Two small electric motors drive a 33 g foam airplane from behind its wing, and each needs a holder between its steel can and the foam. The can is 7 mm in diameter and 16 mm long; measured forward from the face where the 0.8 mm shaft leaves, its leads come out of the end cap at 16 mm. The holder sits in a foam seat 9.2 mm across, open below and behind, with a step 17 mm forward of that face. The motor is pushed in from behind and must stay there under 0.1 N of forward thrust, 1.2 mN m of stall torque and 0.3 N in a hard landing. It sheds about 1.2 W of heat. Mould cores can only move straight; 200,000 holders a year.

A slit sleeve of PA6 can spring, so it grips the can without screws and also lets the mould core pull out past its barbs.

The sleeve is 9.1 mm across at its rear rim, with a 0.7 mm wall, and tapers for draft. A drafted bore would grip the can at one end only. Three ribs, 1.4 mm wide, therefore run parallel inside it on a 6.7 mm circle, and the 7 mm can springs each outward by 0.15 mm. Each rib ends in a stop at the front, which takes the thrust, and in a 0.2 mm barb behind the motor's face. The stops reach in only to a radius of 2.4 mm, which leaves the middle open for the leads.

The slit is 4.4 mm wide at its narrow end. It lies between two ribs, and with the gaps beside the ribs it lets air reach the can.

CAD program (CadQuery, mm):

```python
"""Motor holder. The motor is pushed in from behind, past the barbs, until its face lies at z = 0. Its thrust bears on the stops at the front."""

import math
import cadquery as cq

DRAFT = 1.0
MOTOR_D = 7
MOTOR_L = 16
HOLDER_R, HOLDER_WALL, HOLDER_END = 4.55, 0.7, 1  # a slit sleeve; its rim and its lower half show
SLIT_W = 4.4
RIBS, RIB_W, RIB_GRIP, BARB_H, STOP_R = 3, 1.4, 0.15, 0.2, 2.4  # straight ribs that the can springs outward by the grip, each with a stop and a barb
HOLDER_L = MOTOR_L + HOLDER_END


def tan(degrees):
    return math.tan(math.radians(degrees))


def holder_slit():
    return (
        cq.Workplane("XY", origin=(0, HOLDER_R, -HOLDER_L))
        .rect(SLIT_W, HOLDER_R)
        .extrude(HOLDER_L + HOLDER_END, taper=-0.55 * DRAFT)
    )


bore, crest, taper = HOLDER_R - HOLDER_WALL, MOTOR_D / 2 - RIB_GRIP, (HOLDER_L + HOLDER_END) * tan(0.55 * DRAFT)
holder = (
    cq.Workplane("XZ")
    .polyline([(bore - taper, -HOLDER_L), (HOLDER_R - taper, -HOLDER_L), (HOLDER_R, HOLDER_END), (bore, HOLDER_END)])
    .close()
    .revolve(360, (0, 0), (0, 1))
)
rib = (
    cq.Workplane("XZ")
    .polyline([(STOP_R, -HOLDER_L), (bore + 0.1, -HOLDER_L), (bore + 0.1, HOLDER_END), (crest + 0.3, HOLDER_END), (crest - BARB_H, 0.4), (crest - BARB_H, 0.2),
               (crest, 0), (crest, -MOTOR_L), (STOP_R + 0.1, -MOTOR_L)])
    .close()
    .extrude(RIB_W / 2, both=True)
)
for k in range(RIBS):
    holder = holder.union(rib.rotate((0, 0, 0), (0, 0, 1), 360 * k / RIBS - 90))

result = holder.cut(holder_slit())
```
